Two of these, face to face, make one rover wheel for a 3.00-4 tyre with an inner tube. Measure from the plane where they meet.

- Tyre: bead seat 100 mm in diameter, tyre flange 27.5 mm from the plane.
- Hub: a 12 mm spigot centres the wheel, and an M10 nut with a 20 mm washer holds it. The hub's flange has six pockets on a 46 mm circle for M5 nuts, which also drive the wheel.
- Wheel carrier: 73 mm across, it reaches inside the wheel to 15 mm from the plane.
- Tube: its valve is 7 mm thick and leaves inward through the half away from the carrier, then bends to the side.

Inflated to its limit of 2.5 bar, the tyre pushes the halves apart with 4.8 kN. The wheel carries about 100 N. Grit and damp. 400 a year, with no money for press dies.

A round dished shell in this number, without press dies, is a job for spinning over a former. The two halves are alike but for one drilled hole, so one former serves both.

The disc lies on the meeting plane. At 46.5 mm radius it turns into a wall, which widens to the 50 mm bead seat between 20 and 27.5 mm, and the flange ends in a lip 134 mm across. Inside the wall there are 88 mm, so the wheel turns round the 73 mm carrier with over 7 mm to spare.

The air's 4.8 kN is 800 N on each of six M5 screws. It also bends the disc between the screw circle and the wall, which is why I use 2.5 mm of S355 and inside bends of 5 mm. A first pair should be pressure-tested. Undone with air in the tyre, the six screws let the halves fly apart, so each wheel bears a label beside them: let the air out first. It is a curved polyester sticker 9 mm wide, with glue made for powder coat. It sits on the half away from the carrier, opposite the valve, where 11 mm of flat disc is left between the screw heads and the bend.

Centre bore 12.2 mm, screw holes 5.5 mm and an 8 mm valve hole, 10.5 mm from the plane, are drilled in a jig. Only the half away from the carrier gets the valve hole, as the tube has only one valve: on the carrier's side an 8 mm hole would stay open, and air at 2.5 bar would press the tube into it with 13 N, where it could chafe through. The half for that side, 200 of the 400 a year, is built with `VALVE_SIDE = False`; the former and the other holes are the same. Powder coat keeps off the damp.

The part in build123d (millimetres):

```python
"""Rim half."""

import math
from build123d import *

CLEAR = {2: 2.2, 2.5: 2.7, 3: 3.4, 4: 4.5, 5: 5.5, 6: 6.6}  # clearance hole for each thread
BEAD_R, BEAD_HALF = 50, 27.5  # 4 inch rim, 55 between its flanges
RIM_T, RIM_R, RIM_LIP, WELL_R, WELL_DEEP, BEAD_FROM = 2.5, 67, 33, 46.5, 14.5, 20  # the discs and their screws bear the 4.8 kN with which 2.5 bar in the tyre pushes them apart
RIM_BORE, RIM_PCD, RIM_SCREWS = 12.2, 46, 6
VALVE_Z, VALVE_HOLE = 10.5, 8
VALVE_SIDE = True  # False for the half on the carrier's side: a hole there would stay open and chafe the tube


def polar(r, degrees):
    return r * math.cos(math.radians(degrees)), r * math.sin(math.radians(degrees))


def ring_of(r, count, start=0):
    return [polar(r, start + 360 * k / count) for k in range(count)]


def holes(points, d, plane=Plane.XY, depth=None):
    """Round holes in the part being built: right through, or so deep on either side of the plane."""
    with Locations(*[plane.location * Pos(*p) for p in points]):
        Cylinder(d / 2, 2 * (depth or 600), mode=Mode.SUBTRACT)


def outline(points, radius=0):
    """A sketch through the points; each corner is rounded by its third number, or else by radius."""
    area = sum(a[0] * b[1] - a[1] * b[0] for a, b in zip(points, [*points[1:], points[0]]))
    points = points if area > 0 else points[::-1]
    with BuildSketch() as sketch:
        Polygon(*[p[:2] for p in points], align=None)
        for x, y, *own in points:
            if r := (own[0] if own else radius):
                fillet(sketch.vertices().sort_by_distance((x, y, 0))[0], r)
    return sketch.sketch


def bent(points, t, r=None):
    """Section of bent sheet whose right-hand face follows the points; r is the inside radius, t if not given."""
    r, points = r or t, [Vector(*p) for p in points]
    ways = [(b - a).normalized() for a, b in zip(points, points[1:])]
    right, left = [], []
    for p, a, b in zip(points, [ways[0], *ways], [*ways, ways[-1]]):
        q, turn = p + Vector(0, 0, 1).cross(a + b) * (t / (1 + a.dot(b))), a.cross(b).Z
        radii = (0, 0) if abs(turn) < 1e-9 else (r + t, r) if turn > 0 else (r, r + t)
        right.append((p.X, p.Y, radii[0]))
        left.append((q.X, q.Y, radii[1]))
    return outline(right + left[::-1])


RIM_HOLES = ring_of(RIM_PCD / 2, RIM_SCREWS, 30)
RIM_BEND = 2 * RIM_T
RIM_LINE = [(RIM_BORE / 2, 0), (WELL_R, 0), (WELL_R, WELL_DEEP), (BEAD_R, BEAD_FROM), (BEAD_R, BEAD_HALF), (RIM_R - 5.5, BEAD_HALF), (RIM_R, RIM_LIP)]

with BuildPart() as rim:
    revolve(Plane.XZ * bent(RIM_LINE, RIM_T, RIM_BEND), Axis.Z)
    holes(RIM_HOLES, CLEAR[5], depth=2 * RIM_T)
    if VALVE_SIDE:
        holes([(0, VALVE_Z)], VALVE_HOLE, Plane.YZ.offset(WELL_R), 2 * RIM_T)

result = rim.part
```
